Four of these hold the lower edge of a robot's plastic skirt to its steel base plate: 600 a year. All four places are alike. Take as datum the point where the fixing screw passes the skirt's outer face, dropped to the level of the plate's top; measure inward from there.

- Plate: steel, 5 mm, with two M4 threads, 28 mm inward and 10 mm to either side. It doesn't reach the skirt: its edge runs about 15 mm inward.
- Skirt: ABS, 3 mm, leaning inward about 4 degrees as it rises. An M4 screw comes through it from outside, square to its face, 17 mm above the plate.
- The skirt is a formed shell and may lie 1.5 mm further in or out than drawn.
- The skirt comes off for service, so the screw's thread must survive repeated use.
- Load: 100 N on the skirt, inward or outward, at the screw.

What matters most is that the foot can follow a skirt that is never quite where it was drawn. Its sole has two slots, 4.8 mm wide with 3 mm of travel, so it slides 1.5 mm either way before its screws are tightened. The skirt hides these screws, so at first they are only nipped: the skirt's own screws draw the feet to it, it is lifted off again, and the feet are tightened where they stand.

The slots run the same way as the load, so only the screws' grip holds the foot. At a friction of 0.2, 100 N needs 250 N from each screw. A 7.6 mm button head bears on only 13 mm² round its slot, which makes 19 MPa, and PA12 creeps under that until the grip fades. So each screw gets a 9 mm washer, which bears on 31 mm², brings the pressure down to 8 MPa and still clears the block. It is 0.8 mm thick, and leaves an M4 x 10 screw 4.2 mm of thread in the plate.

From the 5 mm sole rises a block 14 mm wide, to 24 mm above the plate. Its front is cut to the skirt's own lean, so the screw pulls the shell flat against it and does not dish it. Its back slopes, thicker at the root, and leaves room for the screw heads behind it. At the sole's top, 100 N acting 12 mm higher gives 1.2 N m on 14 x 18 mm, under 2 MPa. The weakest section is the sole across its slots: an inward push bends it with 100 N x 17 mm, or 1.7 N m, on 22.4 x 5 mm. That is 18 MPa, against some 45 MPa at which sintered PA12 breaks.

A 5 mm hole takes a brass M4 insert, since a thread cut in plastic would wear out. Nobody sees the piece, so it is sintered in PA12 and left bare. A mould for so small a bracket isn't worth its price at 600 a year.

CAD program (CadQuery, mm):

```python
"""Skirt foot. A bracket on the base plate that takes one of the skirt's screws; its slots let it follow the forming"""

import math
import cadquery as cq

WALL = 3
FOOT_Z, FOOT_SOLE, FOOT_SCREWS = 52, (35, 32, 5), ((-28, -10), (-28, 10))
SKIRT_LEAN = 1.9274  # degrees from upright, where the screw goes through the skirt
BASE_Z = 30
BASE_T = 5
BASE_TOP = BASE_Z + BASE_T


def sind(angle):
    return math.sin(math.radians(angle))


def cosd(angle):
    return math.cos(math.radians(angle))


long, wide, thick = FOOT_SOLE
screw = cq.Plane(origin=(0, 0, FOOT_Z - BASE_TOP), xDir=(0, 1, 0), normal=(cosd(SKIRT_LEAN), 0, sind(SKIRT_LEAN)))

foot = (
    cq.Workplane("XY")
    .box(long - 8, wide, thick, centered=(False, True, False))
    .translate((-long, 0, 0))
    .edges("|Z")
    .fillet(5)
)
slots = (
    cq.Workplane("XY")
    .pushPoints(FOOT_SCREWS)
    .slot2D(3 + 4.8, 4.8)  # each screw has a washer of 9, as its head alone would sink in
    .extrude(thick)
)
rib = (
    cq.Workplane("XZ")
    .polyline([(-23, 0), (0, 0), (0, FOOT_Z - BASE_TOP + 7), (-14, FOOT_Z - BASE_TOP + 7)])
    .close()
    .extrude(7, both=True)
)
skirt = cq.Workplane(screw).workplane(offset=-WALL).rect(100, 100).extrude(30)
screw_hole = cq.Workplane(screw).circle(5 / 2).extrude(-12)

result = foot.cut(slots).union(rib).cut(skirt).cut(screw_hole)
```
